We need the outer shell of an oven door that weighs 40 kg complete. Datum is the pivot axis, 28 mm behind the door's face, at mid-height.

- Hinge plates are 1,393 apart; a 3 mm bush rim sits at each end of the door. The oven's side is 13 beyond the axis, and a fixed lug stands 877 across.
- At each end a pivot block inside carries a 14 mm bush on the axis, an M8 stop screw 14 back and 43 across, and an M6 screw 110 across. All must shift ±2 front to back.
- The outer pane, 490 x 1,090, is centred 407 across; its rubber needs an opening 10 larger, with R40 corners.
- The latch turns on an M8 screw 837 across. An M8 stop is 21.5 nearer the hinge and 21.5 lower.
- The inner sheet's rubber bears 53.5 behind the face.

Room air must rise between the panes. It gets steam, flour and detergent; 400 a year.

I make the shell as one pan of 1.5 mm 304, which stands the cleaning. It is laser cut and folded under film, as its face is what the customer sees.

All four edges fold back to a depth of 53.5 mm. They stiffen the face and give the inner sheet's rubber its seat. At 1,386 mm high, the shell and its two bush rims leave 1 mm of end play between the hinge plates. At 885 mm wide, it stops 5 mm short of the lug.

In both ends the openings for bush, stop and block screw are slots, each 4 mm longer than wide. The blocks slide in them by ±2 mm.

Eight 10 x 110 slots in each end let air in below and out above. The window is 500 x 1,100 with R40 corners, and latch and stop have 9 mm holes.

CAD program (FreeCAD, mm):

```python
"""Door shell.

Origin on the door's face at mid-height; x runs to the back, y across from the hinge side, z up.
The pivot axis stands at x = 28, y = -497. PIVOT and DOOR_X count x from the oven's back.
"""

from math import cos, radians, sin
import FreeCAD as App
import Part
from FreeCAD import Vector

HALF_W = 510
SHEET = 1.5
AXIS_Y = -90
DOOR_X = -1103
DOOR_T = 58
DOOR_EDGE = 375
DOOR_H = 1386
PIVOT = (-1075, -497)
STOP_R = 45
STOP_AT = 72
BLOCK_SCREW = 110
DOOR_SET = 2
STOP = (STOP_R * cos(radians(STOP_AT)), STOP_R * sin(radians(STOP_AT)))
BUSH_D = 14
WINDOW_W = 500
WINDOW_H = 1100
WINDOW_R = 40
DOOR_VENTS = [(x, AXIS_Y + y) for x in (14, 28) for y in range(-186, 187, 124)]
BREAK_T = 3
SHELL_T = DOOR_T - SHEET - BREAK_T
LATCH_Y = 340
LEVER_W = 30
LATCH_STOP = (LATCH_Y - LEVER_W / 2 - 6.5, -LEVER_W / 2 - 6.5)
CLEAR6 = 6.6
CLEAR8 = 9

X_AXIS = Vector(1, 0, 0)
Z_AXIS = Vector(0, 0, 1)


def edges_along(shape, axis):
    return [e for e in shape.Edges if abs(e.tangentAt(e.FirstParameter).dot(axis)) > 0.9]


def channel(width, length):
    """A sheet with a flange bent up along two opposite edges."""

    def block(inset):
        box = Part.makeBox(
            SHELL_T - inset,
            width - 2 * inset,
            length,
            Vector(inset, inset - width / 2, -length / 2),
        )
        bends = [e for e in edges_along(box, Z_AXIS) if e.CenterOfMass.x < inset + 0.1]
        return box.makeFillet(b - inset, bends)

    return block(0).cut(block(SHEET))


def window(size, centre, r, axis):
    """A cutter for a rectangular opening with rounded corners."""
    box = Part.makeBox(size.x, size.y, size.z, centre - size * 0.5)
    return box.makeFillet(r, edges_along(box, axis))


def slot(x, y, d):
    """A cutter for a slot along x, through the top and bottom."""
    r, z = d / 2, -DOOR_H
    x1, x2 = x - DOOR_SET, x + DOOR_SET
    p1, p2 = Vector(x1, y - r, z), Vector(x2, y - r, z)
    p3, p4 = Vector(x2, y + r, z), Vector(x1, y + r, z)
    outline = [
        Part.LineSegment(p1, p2),
        Part.Arc(p2, Vector(x2 + r, y, z), p3),
        Part.LineSegment(p3, p4),
        Part.Arc(p4, Vector(x1 - r, y, z), p1),
    ]
    wire = Part.Wire([c.toShape() for c in outline])
    return Part.Face(wire).extrude(Vector(0, 0, 2 * DOOR_H))


b, (x, y) = 2 * SHEET, (PIVOT[0] - DOOR_X, PIVOT[1])
width = HALF_W + DOOR_EDGE

# the flanges stop short of the corners
sides = channel(width, DOOR_H - 2 * b)
ends = channel(DOOR_H, width - 2 * b).rotated(Vector(0, 0, 0), X_AXIS, 90)
p = sides.fuse(ends).removeSplitter()
p = p.translated(Vector(0, (DOOR_EDGE - HALF_W) / 2, 0))

p = p.cut(window(Vector(12, WINDOW_W, WINDOW_H), Vector(0, AXIS_Y, 0), WINDOW_R, X_AXIS))
for u, v in ((LATCH_Y, 0), LATCH_STOP):
    p = p.cut(Part.makeCylinder(CLEAR8 / 2, 12, Vector(-6, u, v), X_AXIS))

# through the top and bottom flanges
for d, (u, v) in ((BUSH_D + 0.5, (0, 0)), (CLEAR8, STOP), (CLEAR6, (0, BLOCK_SCREW))):
    p = p.cut(slot(x + u, y + v, d))  # the pivot blocks slide in these to set the door gasket's squeeze
for u, v in DOOR_VENTS:  # room air rises between the panes
    p = p.cut(window(Vector(10, 110, 2 * DOOR_H), Vector(u, v, 0), 4, Z_AXIS))

result = p
Part.show(result)
```
